Magnets are glued by hand round a steel rotor core, and this part must set their places. The core is 89 mm across and 170 mm long. It carries eight poles at 45°, each of four magnets in a row along the shaft. A magnet is an arc of 36°, 4 mm thick and 42.4 mm long, in a pitch of 42.5 mm. Each next magnet along a pole is turned by a further 1.25°. The part goes in the gap between two poles and stays there. A fibre band of 97 mm bore is wound over the magnets afterwards and must press on them alone. The rotor turns at up to 3,000 rpm and reaches 115 °C. We need 16,000 a year.

One strip the full length of the core can set both pitch and skew, if it has a step for each row. Each section spans 8.92° of the 9° gap, which leaves the magnets 0.04° of play a side, and is turned by 1.25° from the one before. The magnets are simply pushed against the steps.

At 16,000 a year injection moulding suits the stepped shape. PBT with 30% glass stays stiff at 115 °C. The underside is hollow to the core's 44.5 mm radius, for the glue. The flanks are radial, so they fit the magnets' ends and also give the mould at least 2.5° of draft on every step; the tool parts at the flat top.

The top stands 2.7 mm above the core at its middle. Even its corners stay about 1 mm below the band, which therefore bears on the magnets only.

The part in CadQuery (millimetres):

```python
"""Magnet spacer. Lies on the core between two poles, with a step for each row; its radial flanks are its draft."""

import math
import cadquery as cq

SHEET_T, SHEETS = 0.5, 340  # the sheets of the stator round the rotor; the solid rotor core is as long as their stack
STACK = SHEET_T * SHEETS
CORE_D = 89
POLES, ROWS = 8, 4
MAGNET_ARC = 36
MAGNET_SKEW = 1.25
SPACER_T, SPACER_PLAY = 2.7, 0.04  # stepped strips between the poles set the magnets' pitch and skew; the play is in degrees
ROW_L = STACK / ROWS
POLE_ANGLE = 360 / POLES
SPACER_ARC, SPACER_TOP = POLE_ANGLE - MAGNET_ARC - 2 * SPACER_PLAY, CORE_D / 2 + SPACER_T


def on_core(angle):
    return CORE_D / 2 * math.cos(math.radians(angle)), CORE_D / 2 * math.sin(math.radians(angle))


spacer = cq.Workplane("XY")
for row in range(ROWS):
    middle = (row - (ROWS - 1) / 2) * MAGNET_SKEW
    low, high = middle - SPACER_ARC / 2, middle + SPACER_ARC / 2
    step = (
        cq.Workplane("XY", origin=(0, 0, row * ROW_L))
        .moveTo(*on_core(low))
        .lineTo(SPACER_TOP, SPACER_TOP * math.tan(math.radians(low)))
        .lineTo(SPACER_TOP, SPACER_TOP * math.tan(math.radians(high)))
        .lineTo(*on_core(high))
        .threePointArc(on_core(middle), on_core(low))
        .close()
        .extrude(ROW_L)
    )
    spacer = spacer.union(step)

result = spacer
```
